Two of these turn a toothed belt at the ends of a fast slide; 120 a year. They ride on the slide, which accelerates at 10 m/s², so keep them light.

The belt is 25 mm wide, teeth inward, and the tooth tips of its two runs are 73 mm apart. The cords lie 1.8 mm above the tips. On one of the two, a vacuum hose of 6 mm diameter goes round beside the belt, its middle 18.25 mm from the belt's middle. It must keep the same length as the slide moves, so it has to bend on the same radius as the cords. The fitter should not have to mind which way round the wheel goes on.

The axle is 12 mm and fixed. Two bearings, 12 x 28 x 8 mm, stand with their outer faces 46 mm apart. The hood around the wheel is 50 mm wide inside, with its roof 42.5 mm from the axis. The load is about 1 kN, at 310 rpm.

Belt and hose share one wheel, turned from 6061 bar. The tread has a radius of 36.5 mm and takes the tooth tips directly; no teeth are needed, since it only guides.

The cords then run at 38.3 mm. For the hose's middle to lie there too, its groove has a floor radius of 35.3 mm. It is 6.5 mm wide, and there is one on each side of the belt, so the wheel fits either way round. The flanges, at 40.5 mm radius, leave 2 mm to the hood's roof.

Six 15 mm holes drilled right through save about 130 g. On their 24.5 mm circle they leave 3 mm of wall to the bearing seats and 3.3 mm to the hose grooves. The seats are 0.015 mm under 28 mm, because the outer rings turn and must be pressed.

The model, in FreeCAD:

```python
"""Idler pulley. The vacuum hose runs beside the belt, on the radius of its cords; with a groove on each side, the pulley fits either way round."""

import math

import FreeCAD as App
import Part
from FreeCAD import Vector

LEAD_IN = 0.5
SEAT_PRESS = 0.015
TOOTH_H = 1.2
CORD_H = 0.6
PULLEY_W = 27
TIP_TO_CORD = TOOTH_H + CORD_H
WHEEL_W = 32
IDLER_R, IDLER_FLANGE_R, IDLER_W, IDLER_HOLES, HOSE_GROOVE = 36.5, 40.5, 46, (24.5, 6, 15), (15, 21.5)
WHEEL_BEARING = (12, 28, 8)
WHEEL_SEAT = WHEEL_BEARING[1] - SEAT_PRESS
VACUUM_D = 6


def half_section(points):
    """The section of a turned piece, from radius and height."""
    corners = [Vector(r, 0, z) for r, z in points]
    return Part.Face(Part.makePolygon(corners + corners[:1]))


def mirrored(points):
    """A turned section that is alike on both sides of z = 0."""
    return [*points, *[(r, -z) for r, z in reversed(points)]]


def wheel_profile(tread, flange, width=WHEEL_W, groove=()):
    bore, half = WHEEL_SEAT / 2, width / 2
    floor = half - WHEEL_BEARING[2]
    return mirrored([(tread, PULLEY_W / 2), (flange, PULLEY_W / 2), *groove, (flange, half - LEAD_IN), (flange - LEAD_IN, half),
                     (bore + LEAD_IN, half), (bore, half - LEAD_IN), (bore, floor), (bore - 2, floor)])


HOSE_GROOVE_R = IDLER_R + TIP_TO_CORD - VACUUM_D / 2

(near, far), (circle, count, d) = HOSE_GROOVE, IDLER_HOLES
groove = [(IDLER_FLANGE_R, near), (HOSE_GROOVE_R, near), (HOSE_GROOVE_R, far), (IDLER_FLANGE_R, far)]
section = half_section(wheel_profile(IDLER_R, IDLER_FLANGE_R, IDLER_W, groove))
pulley = section.revolve(Vector(0, 0, 0), Vector(0, 0, 1), 360)

holes = []
for i in range(count):
    angle = 2 * math.pi * i / count
    base = Vector(circle * math.cos(angle), circle * math.sin(angle), -IDLER_W / 2 - 1)
    holes.append(Part.makeCylinder(d / 2, IDLER_W + 2, base))

result = pulley.cut(holes)
Part.show(result)
```
